Lay out the operator's panel of a transfer cart. It closes the front of a sheet-metal drawer 450 wide and 145 high, with 4 mm outside corner radii; the drawer's top is open for 420 mm between its side lips.

It must take:
- nine 22 mm devices in 22.5 mm holes: six selectors with heads 29 wide, a stop button 30 across, a key switch 46 across and a buzzer 33 across; nuts 27 across flats behind
- a display with a 132 x 90 bezel, a body of 111 x 69 through the panel, and M3 screws at 122 x 80
- two bow handles, M4 at 64 mm centres

The operator pulls it by the handles, perhaps wearing gloves. Only 20 a year.

At 20 a year the laser cuts every opening, so the layout costs nothing extra. The panel is 2 mm DC01.

Handles go to the far ends, at ±205 mm, where a pull runs into the drawer's sides. The display takes the right half, in a 112 x 70 mm cut-out. Switches fill the left in two rows 59 mm apart: two selectors, stop and key above, four selectors below. Columns are 40 mm apart, which leaves 11 mm between selector heads and room for the nuts. The last column stands 42 mm off, and the large key switch still clears the stop button by 4 mm. The buzzer sits alone at the centre line.

The top edge folds inward as a 15 mm lip, 412 mm wide, so it passes between the drawer's side lips and stiffens the panel over the cut-out. Small reliefs at its ends keep the fold from tearing. Hands reach over the lip's free edge into the open drawer, and left square from the laser it could cut them: it is broken by 0.5 mm on both faces before the panel is folded.

The part in CadQuery (millimetres):

```python
"""Drawer face."""

import math

import cadquery as cq

EDGE_BREAK = 0.5  # chamfer round the front face's outline, and on both faces of the lip's free edge
DEVICE_HOLE = 22.5
DRAWER_W = 450
DRAWER_H = 145
DRAWER_T = 2
DRAWER_LIP = 15
FACE_LIP_W, FACE_RELIEF = 412, 2
HANDLE_X, HANDLE_Z, HANDLE_PITCH = 205, 68, 64
COLUMNS, UPPER_ROW, LOWER_ROW, BUZZER_AT = (-168, -128, -88, -46), 104, 45, (0, 70)
DISPLAY_AT = (102, 68)
CUTOUT_W = 112
CUTOUT_H = 70
CLEAR = {3: 3.4, 4: 4.5, 5: 5.5, 6: 6.6, 8: 9, 10: 11, 12: 13.5, 16: 17.5, 20: 22}


def four(x, y):
    return [(-x, -y), (x, -y), (-x, y), (x, y)]


def shifted(points, x=0, y=0):
    return [(u + x, v + y) for u, v in points]


SELECTORS = [(x, UPPER_ROW) for x in COLUMNS[:2]] + [(x, LOWER_ROW) for x in COLUMNS]
STOP_AT, KEY_AT = (COLUMNS[2], UPPER_ROW), (COLUMNS[3], UPPER_ROW)
FACE_DEVICES = SELECTORS + [STOP_AT, KEY_AT, BUZZER_AT]
HANDLE_HOLES, DISPLAY_HOLES = shifted(four(HANDLE_X, HANDLE_PITCH / 2), 0, HANDLE_Z), four(61, 40)


def end_sheet():
    """Face or back of the drawer, with a lip folded inward between two reliefs."""
    fold = DRAWER_H - 2 * DRAWER_T
    sheet = (
        cq.Workplane("XY")
        .moveTo(0, DRAWER_H / 2)
        .rect(DRAWER_W, DRAWER_H)
        .extrude(-DRAWER_T)
        .edges("|Z")
        .fillet(2 * DRAWER_T)
        .moveTo(0, fold + DRAWER_H / 2)
        .rect(FACE_LIP_W + 2 * FACE_RELIEF, DRAWER_H)
        .cutBlind(-DRAWER_T)
        .pushPoints([(s * (FACE_LIP_W + FACE_RELIEF) / 2, fold) for s in (-1, 1)])
        .slot2D(3 * FACE_RELIEF, FACE_RELIEF, 90)
        .cutBlind(-DRAWER_T)
    )
    outside = lambda edge: abs(edge.Center().x) > FACE_LIP_W / 2 + FACE_RELIEF + EDGE_BREAK or edge.Center().y < EDGE_BREAK
    sheet = sheet.faces(">Z").edges().filter(outside).chamfer(EDGE_BREAK)

    diagonal = math.sqrt(0.5)
    lip = (
        cq.Workplane("YZ")
        .moveTo(fold, 0)
        .threePointArc(
            (fold + 2 * DRAWER_T * diagonal, -2 * DRAWER_T + 2 * DRAWER_T * diagonal),
            (DRAWER_H, -2 * DRAWER_T),
        )
        .lineTo(DRAWER_H, -DRAWER_LIP)
        .lineTo(DRAWER_H - DRAWER_T, -DRAWER_LIP)
        .lineTo(DRAWER_H - DRAWER_T, -2 * DRAWER_T)
        .threePointArc(
            (fold + DRAWER_T * diagonal, -2 * DRAWER_T + DRAWER_T * diagonal),
            (fold, -DRAWER_T),
        )
        .close()
        .extrude(FACE_LIP_W / 2, both=True)
        .faces("<Z")
        .edges("|X")
        .chamfer(EDGE_BREAK)  # hands reach over this edge
    )
    return sheet.union(lip)


result = (
    end_sheet()
    .pushPoints(FACE_DEVICES)
    .circle(DEVICE_HOLE / 2)
    .cutBlind(-DRAWER_T)
    .pushPoints(HANDLE_HOLES)
    .circle(CLEAR[4] / 2)
    .cutBlind(-DRAWER_T)
    .pushPoints(shifted(DISPLAY_HOLES, *DISPLAY_AT))
    .circle(CLEAR[3] / 2)
    .cutBlind(-DRAWER_T)
    .pushPoints([DISPLAY_AT])
    .rect(CUTOUT_W, CUTOUT_H)
    .cutBlind(-DRAWER_T)
)
```
